Batteries in a power cabinet are exchanged by hand as cartridges of 23 kg. This part closes the front of a cartridge's tray and carries the bar by which it is pulled and lifted.

Datum: the tray's middle (x), front edge (y backward), underside (z).

- Tray: floor up to z 1, roof from z 157, side wall's inner face at x −52.5. The front is welded to floor and roof.
- A lid closes the other side, x 51.5 to 52.5, from y 2 backward.
- The tray's rear wall has slots of 4 × 20 mm in two rows, the upper at z 126 to 146.
- The first battery begins at y 24.
- Grip bar: 18 mm tube across the cartridge at y −51, z 80, its ends flared outside whatever holds it, 104 mm apart.
- The next cartridges stand at a pitch of 109 mm; the cabinet's door leaves 80 mm in front.
- Warmth and gas must escape, but no finger may enter.
- Worst load: the whole weight on the bar, 226 N.
- 16,000 a year.

Lifting 23 kg by a bar 51 mm ahead of the tray calls for two arms, and I fold them from the same sheet as the front. There is no joint between arm and front that could fail.

Each arm, or cheek, is about 90 mm high 7 mm ahead of the front and narrows towards the bar. It bears 113 N, and the bar presses on the hole's edge with 113 / (18 × 1.5) = 4 N/mm². Behind the bar 51 − 9 = 42 mm stays free for the fingers.

The front is 104 mm wide, which fits beside the tray's wall and leaves 5 mm to the next front. Flanges 14 mm deep lie on the tray's floor and under its roof for the spot welds, and end 10 mm before the first battery. The lower one is in two pieces.

Ninety-one square holes of 4.5 mm, at z 13 to 59, let air in and keep fingers away. Warmth and gas rise, and leave by the upper slots in the tray's rear wall.

At 16,000 a year a press die pays: it pierces and blanks the 1.5 mm steel in one stroke, before folding and powder coating. The flanges are masked on both faces for the coating, as a spot weld needs bare metal.

The die pierces the cheeks' holes at 18.5 mm, as the bar goes in after coating. Powder at least 0.06 mm thick would narrow holes of 18.1 mm to 17.98 mm or less, and the bar measures 18 mm. At 18.5 mm, even powder 0.12 mm thick leaves 18.26 mm.

The part in CadQuery (millimetres):

```python
"""Cartridge front."""

import cadquery as cq

TRAY_H = 158
TRAY_T = 1
FRONT_W, FRONT_T, FRONT_FLANGE = 104, 1.5, 14
GRIP_D, GRIP_Y, GRIP_Z, CHEEK_Z, CHEEK_R = 18, -51, 80, (55, 145), 12


def flange(edge, out, run):
    """A flange bent back from the top (out = 1) or bottom (out = -1) edge of the front, along run in x."""
    t = FRONT_T
    return (
        cq.Workplane("YZ", origin=(run[0], 0, 0))
        .moveTo(0, edge - out * 3 * t)
        .lineTo(0, edge - out * 2 * t)
        .tangentArcPoint((2 * t, out * 2 * t))
        .lineTo(FRONT_FLANGE, edge)
        .lineTo(FRONT_FLANGE, edge - out * t)
        .lineTo(2 * t, edge - out * t)
        .tangentArcPoint((-t, -out * t))
        .lineTo(t, edge - out * 3 * t)
        .close()
        .extrude(run[1] - run[0])
    )


side, low, high = FRONT_W / 2, TRAY_T, TRAY_H - TRAY_T
flat = side - 3 * FRONT_T

front = (
    cq.Workplane("XY", origin=(0, 0, low + 3 * FRONT_T))
    .moveTo(side, GRIP_Y - CHEEK_R)
    .lineTo(side, -FRONT_T)
    .tangentArcPoint((-2 * FRONT_T, 2 * FRONT_T))
    .lineTo(-side + 2 * FRONT_T, FRONT_T)
    .tangentArcPoint((-2 * FRONT_T, -2 * FRONT_T))
    .lineTo(-side, GRIP_Y - CHEEK_R)
    .lineTo(-side + FRONT_T, GRIP_Y - CHEEK_R)
    .lineTo(-side + FRONT_T, -FRONT_T)
    .tangentArcPoint((FRONT_T, FRONT_T))
    .lineTo(side - 2 * FRONT_T, 0)
    .tangentArcPoint((FRONT_T, -FRONT_T))
    .lineTo(side - FRONT_T, GRIP_Y - CHEEK_R)
    .close()
    .extrude(high - low - 6 * FRONT_T)
)

# the cheeks that carry the grip
cheeks = (
    cq.Workplane("YZ")
    .polyline([
        (-7, CHEEK_Z[1]),
        (GRIP_Y - CHEEK_R + 0.1, GRIP_Z + 6),
        (GRIP_Y - CHEEK_R + 0.1, GRIP_Z - 11),
        (-7, CHEEK_Z[0]),
        (-7, 0),
        (5, 0),
        (5, TRAY_H),
        (-7, TRAY_H),
    ])
    .close()
    .extrude(FRONT_W, both=True)
    .edges("|X")
    .edges("<Y")
    .fillet(10)
)
front = front.intersect(cheeks)

front = front.union(flange(high, 1, (-flat, flat)))
for run in ((-flat, -16), (16, flat)):
    front = front.union(flange(low, -1, run))

grip_holes = (
    cq.Workplane("YZ")
    .center(GRIP_Y, GRIP_Z)
    .circle((GRIP_D + 0.5) / 2)  # the powder narrows them
    .extrude(side, both=True)
)
grille = (
    cq.Workplane("XZ")
    .center(0, 36)
    .rarray(7, 7, 13, 7)
    .rect(4.5, 4.5)
    .extrude(-FRONT_T)
)

result = front.cut(grip_holes).cut(grille)
```
